Raising and lowering the piston of a hand-driven burette by 45 mm is the task of this rack, which runs in an 8.24 mm round guide on the glass cylinder's axis. Heights count from the cylinder's floor: with the piston down, its T-slot begins at 13 mm and is 8.4 mm wide and 3 mm high under a 4.8 mm wide neck that ends at 19 mm; an 18-tooth pinion of module 0.7 has its axle at 141.3 mm, 8.77 mm in front of the axis, with a 12 N ball plunger opposite; and a cap stops the rise at 190.4 mm. It pushes and pulls with up to 50 N without end play at the piston, turns the piston with the head, meets reagent vapour, hydrochloric acid's included, and must wind out downward and back in for cleaning; 3,000 a year.

The rack follows the guide's round shape: a 7.94 mm bar, turned at both ends, then milled and toothed. Stainless 316 is chosen for the vapour over the piston. Hydrochloric acid's vapour pits even this steel, so after work with that acid the rack must be wound out, rinsed and dried.

Its length is 190.4 - 45 - 13 = 132.4 mm, so that the cap ends the stroke. The 27 tooth gaps take up 59 mm, which covers the 45 mm of travel with teeth to spare at both ends. On a round bar the teeth would run out to a thin line at their crests. A flat 0.8 mm deep makes the crests 4.8 mm wide.

The foot is 3.04 mm high in a 3 mm slot, a push fit without end play, yet the piston still slides off sideways. Above it, two flats leave a neck 4.7 mm thick, which turns the piston with the head. The neck has 35 mm², so 50 N cause only 1.4 MPa.

A 0.8 mm chamfer at the top leads the rack back into the guide, but not into the pinion, since the flat is just as deep and takes the chamfer away on the toothed side. The top gap does that: centred 132.74 mm from the foot's end, 0.34 mm beyond the rack's own end, it cuts only the upper flank of the top tooth. Without it, that tooth would be 1.31 mm thick at the pitch line, while the pinion's space is 1.10 mm and the 0.15 mm of play behind the rack yields only 0.11 mm more, so the rack couldn't wind out. With it, the top tooth is 1.10 mm thick like the others, and passes the pinion both ways.

The part in CadQuery (millimetres):

```python
"""Rack. z = 0 is the end of its foot, 13 mm above the cylinder's floor with the piston down; the teeth face the front, -Y."""

from math import pi, radians, sqrt, tan
import cadquery as cq

TIGHT = 0.08  # interference of press fits in plastics
STAND_FLOOR = 3
BOTTLE_H = 225
RIM = STAND_FLOOR + BOTTLE_H
COCK = RIM + 35  # stopcock and spout; the valve unit's heights count from here
POD = COCK + 134  # wheel shaft; the head's heights count from here
CYLINDER_FLOOR = 8.5
STROKE = 45
PISTON_L = 19
RACK_D, RACK_NECK, RACK_FOOT, RACK_CHAMFER, RACK_LEAD, RACK_FLAT = 7.94, 4.7, 3, 0.3, 0.8, 0.8
NECK_LOW = RACK_FOOT + TIGHT / 2
NECK_HIGH = 2 * RACK_FOOT + 0.54
HEAD_TOP = 67.5
TOP_CAP_T = 2.6
POD_Y = -17
MODULE = 0.7
DRIVE_TEETH = 17
GEAR_TEETH = 34
PINION_TEETH = 18
RACK_GAPS = 27
PITCH_LINE = MODULE + RACK_FLAT - RACK_D / 2
PINION_Y = PITCH_LINE - MODULE * PINION_TEETH / 2
PINION_Z = sqrt((MODULE * (DRIVE_TEETH + GEAR_TEETH) / 2) ** 2 - (PINION_Y - POD_Y) ** 2)
RACK_LOW = COCK + CYLINDER_FLOOR + PISTON_L - 2 * RACK_FOOT
RACK_L = POD + HEAD_TOP - TOP_CAP_T - STROKE - RACK_LOW
RACK_TOP_GAP = POD + PINION_Z + 2 * pi * MODULE - RACK_LOW  # just beyond the rack's end: cuts the top tooth's upper flank, so that it passes the pinion
RACK_FLAT_FROM = RACK_TOP_GAP - RACK_GAPS * pi * MODULE


r, flank = RACK_D / 2, tan(radians(20))
half = lambda depth: pi * MODULE / 4 - depth * flank

rack = (
    cq.Workplane("YZ")
    .polyline([(0, 0), (RACK_CHAMFER - r, 0), (-r, RACK_CHAMFER), (-r, RACK_L - RACK_LEAD), (RACK_LEAD - r, RACK_L), (0, RACK_L)])
    .close()
    .revolve(360, (0, 0), (0, 1))
)

# widens the teeth
flat = (
    cq.Workplane("XY", origin=(0, -r, RACK_FLAT_FROM))
    .rect(2 * r, 2 * RACK_FLAT)
    .extrude(RACK_L - RACK_FLAT_FROM)
)

# the flat neck turns the piston with the head
neck = (
    cq.Workplane("XY", origin=(0, 0, NECK_LOW))
    .pushPoints([(0, -r), (0, r)])
    .rect(2 * r, 2 * r - RACK_NECK)
    .extrude(NECK_HIGH - NECK_LOW)
)

gaps = cq.Workplane("YZ")
for k in range(RACK_GAPS):
    z = RACK_TOP_GAP - k * pi * MODULE
    gaps = gaps.polyline(
        [(PITCH_LINE + depth, z + s * half(depth)) for depth, s in ((-1, -1), (1.25 * MODULE, -1), (1.25 * MODULE, 1), (-1, 1))]
    ).close()
gaps = gaps.extrude(r, both=True)

result = rack.cut(flat).cut(neck).cut(gaps)
```
